- Job: lower half of the smooth skin over the flooded tail of an underwater vehicle. Water stands on both sides.
- Datum: shoulder of the aft hull cap; x runs aft. The outer line must match the upper half: radius 174.5 − 126.5 (x/905)³ mm, up to x = 905. The halves meet in the horizontal plane.
- Cap collar: radius 169.2 mm, 24 mm long, with M5 threads at x = 10, 22.5° and 67.5° below horizontal on each side.
- Ribs on an aluminium frame: at x = 326, 510 and 765, 16 mm thick, ending 5.3 mm inside the outer line. Each carries two 7 mm bushes with 17 mm flanges 5.8 mm off the rib, 30 mm either side of the keel line.
- A 120 mm weight must fall out at x = 426. Turning 16 mm shafts pass downward at x = 665 and sideways, in the joint plane, at x = 710.
- Fitted at 20 °C; sees 2 to 60 °C.
- 10 a year.

Ten a year rule out an injection mould, so I vacuum-form 8 mm ASA sheet over a raised tool. A half round has 1.57 times the area of the flat it covers, so the sheet draws down to 8 / 1.57 = 5.1 mm on average, the 5 mm skin that is drawn. It stays thicker at the keel and thins toward the joint, so the first shell is gauged at the screws next to the joint, where the countersinks take 3 mm. The tool then sets the inner face, which has to clear collar and ribs by 0.3 mm. The half shell narrows steadily aft and has no undercut.

ASA grows about 72 millionths per kelvin more than the aluminium frame. The last bushes stand 766 mm behind the collar screws: 766 x 40 K x 0.000072 = 2.2 mm. So only the collar holds the skin, with four countersunk M5 screws. The six rib holes are 12 mm wide round the 7 mm bushes, free by 2.5 mm each way, and the flanges still cover them. These holes lie near the keel, where the sheet stays thickest, and skin of over 5.8 mm would jam under the flanges. So the outside is faced down to 5 mm of skin round each rib hole, 24 mm wide: a flange needs 17 + 2 x 2.5 = 22 mm to slide in.

The weight's opening is 130 mm, 5 mm clear all round. The shaft holes are 22 mm, 3 mm clear; the side ones are half in this piece and half in the upper. A 20 mm hole at x = 230 drains the tail. The openings are routed after forming, and the screw holes drilled in a jig.

The part in CadQuery (millimetres):

```python
"""Tail belly, drawn keel up: Z points down in the vehicle. X counts from the nose tip, so the cap's shoulder is at 2170."""

import math
import cadquery as cq

CLEARANCE = {3: 3.4, 4: 4.5, 5: 5.5, 6: 6.6, 8: 9, 10: 11}
SUNK_HEAD = {4: 8.96, 5: 11.2, 6: 13.44, 8: 17.92}  # ISO 10642
SUNK_BY = 0.15


def polar(r, angle):
    return r * math.cos(math.radians(angle)), r * math.sin(math.radians(angle))


def plain(d, depth, mouths):
    return [(at, along, d, depth, 0) for at, along in mouths]


def clearance(size, depth, mouths, sunk=False):
    return [(at, along, CLEARANCE[size], depth, SUNK_HEAD[size] + 2 * SUNK_BY if sunk else 0) for at, along in mouths]


HULL_D = 350
HULL_R = HULL_D / 2
TAIL_START = 2170
TAIL_END = 3075
SKIN = 5
SKIN_R = HULL_R - 0.5
SEAM, SPLIT = 0.5, 0.15  # between fairing and hull, and between a fairing's halves
TAIL_END_R = 48
TAIL_DRAIN = (2400, 20)
SLIP_HOLE_D = 12
JOINT_ANGLES = [22.5 + 45 * k for k in range(8)]
COLLAR_SCREW_AT = 10
RIB_T = 16
RIB_STATIONS = (2496, 2680, 2935)
RIB_SCREW_U = 30
WEIGHT_S = 2596
WEIGHT_D = 120
RUDDER_S = 2835
ELEVATOR_S = 2880
STOCK_D = 16


def drill(body, holes):
    """Cuts the holes into the body."""
    for at, along, d, depth, sink_d in holes:
        start = cq.Workplane(cq.Plane(at, normal=along)).workplane(offset=-1)
        body = body.cut(start.circle(d / 2).extrude(depth + 1.5))
        if sink_d:
            sink = cq.Solid.makeCone(
                sink_d / 2 + 1,
                d / 2 - 0.5,
                (sink_d - d) / 2 + 1.5,
                start.plane.origin,
                start.plane.zDir,
            )
            body = body.cut(cq.Workplane(obj=sink.transformGeometry(cq.Matrix())))
    return body


def tail_slope(station):
    return -3 * (SKIN_R - TAIL_END_R) * (station - TAIL_START) ** 2 / (TAIL_END - TAIL_START) ** 3


def tail_radius(station, depth=0):
    """The tail falls away on a cubic; depth is square to the skin."""
    return SKIN_R + tail_slope(station) * (station - TAIL_START) / 3 - depth * math.hypot(1, tail_slope(station))


def tail_line(depth):
    stations = [TAIL_START + SEAM + (TAIL_END - TAIL_START - SEAM) * k / 12 for k in range(13)]
    return [(s, tail_radius(s, depth)) for s in stations]


def fair_curve(points, tangents):
    return cq.Edge.makeSpline([cq.Vector(*p) for p in points], [cq.Vector(*t) for t in tangents], parameters=list(range(len(points))))


def shell_section(line, tangents):
    outer, inner = (fair_curve(line(depth), tangents) for depth in (0, SKIN))
    return cq.Wire.assembleEdges([
        outer,
        cq.Edge.makeLine(outer.endPoint(), inner.endPoint()),
        inner,
        cq.Edge.makeLine(inner.startPoint(), outer.startPoint()),
    ])


TAIL_TANGENTS = [(1, 0), (1, tail_slope(TAIL_END))]


def skin_mouth(station, radius, slope, angle):
    """The mouth of a hole square to the skin, angle degrees up from the seam."""
    normal = cq.Vector(-slope, *polar(1, angle)).normalized()
    return (station, *polar(radius, angle)), (-normal).toTuple()


def rib_angles(k):
    side = math.degrees(math.asin(RIB_SCREW_U / tail_radius(RIB_STATIONS[k] + RIB_T / 2)))
    return 90 - side, 90 + side


def rib_mouths(k):
    slope = tail_slope(RIB_STATIONS[k] + RIB_T / 2)
    station = RIB_STATIONS[k] + RIB_T / 2 - slope * (SKIN + 6)  # the slanted hole stays in the middle of the rib
    return [skin_mouth(station, tail_radius(station), tail_slope(station), a) for a in rib_angles(k)]


TAIL_COLLAR_HOLES = clearance(5, SKIN + 0.3, [skin_mouth(TAIL_START + COLLAR_SCREW_AT, SKIN_R, 0, a) for a in JOINT_ANGLES[:4]], sunk=True)
TAIL_RIB_HOLES = plain(SLIP_HOLE_D, SKIN + 0.3, [mouth for k in range(len(RIB_STATIONS)) for mouth in rib_mouths(k)])
TAIL_HOLES = TAIL_COLLAR_HOLES + TAIL_RIB_HOLES + plain(STOCK_D + 6, SKIN + 10, [((ELEVATOR_S, side * (tail_radius(ELEVATOR_S) + 4), 0), (0, -side, 0)) for side in (1, -1)])
TAIL_BELLY_OPENINGS = [TAIL_DRAIN, (WEIGHT_S, WEIGHT_D + 10), (RUDDER_S, STOCK_D + 6)]

half = (
    cq.Workplane("XY")
    .newObject([shell_section(tail_line, TAIL_TANGENTS)])
    .toPending()
    .revolve(180, (0, 0, 0), (1, 0, 0))
    .translate((0, 0, SPLIT / 2))
)
for station, d in TAIL_BELLY_OPENINGS:
    half = half.cut(cq.Workplane("XY").center(station, 0).circle(d / 2).extrude(HULL_D))

result = drill(half, TAIL_HOLES)
```
